- Holds a 15-inch carbon propeller down on its motor.
- Hub: 22 mm across and 4 mm thick, with a flat top and two 3.2 mm holes 12 mm apart.
- The motor's 4 mm shaft comes up through the hub's middle, level with its top.
- Two M3 button screws, heads 5.7 mm across, go through into the motor's face.
- Up to 18 N of lift and 0.42 N m of torque, at 6,500 rpm.
- The propeller is changed after every knock.
- 600 a year.

Screw heads alone would press on about 17 mm² of carbon each and dent the hub as propellers are changed. A plate under both heads spreads the force over 142 mm², four times the area.

Its outline is a slot shape, 21 x 9 mm, which stays within the 22 mm hub. Two 3.2 mm holes match the hub, and 2.9 mm of metal remains outside them. A 4.2 mm hole in the middle clears the shaft if it stands a little proud.

At 6,500 rpm balance counts: the shape is symmetrical about the shaft, and the plate weighs only 0.6 g. The torque asks little, since 0.42 N m on two screws 12 mm apart is 35 N each. Laser-cut 5052 sheet, 1.5 mm thick, needs no other operation than tumbling, which takes the burr off the edge that fingers touch.

CAD program (CadQuery, mm):

```python
"""Propeller clamp."""

import cadquery as cq

CLEAR = {2: 2.2, 2.5: 2.7, 3: 3.2, 4: 4.3}
PROP_SCREWS = 12
CLAMP_T = 1.5
PROP_HOLES = [(-PROP_SCREWS / 2, 0), (PROP_SCREWS / 2, 0)]

result = (
    cq.Workplane("XY")
    .slot2D(PROP_SCREWS + 9, 9)
    .circle(2.1)
    .pushPoints(PROP_HOLES)
    .circle(CLEAR[3] / 2)
    .extrude(CLAMP_T)
)
```
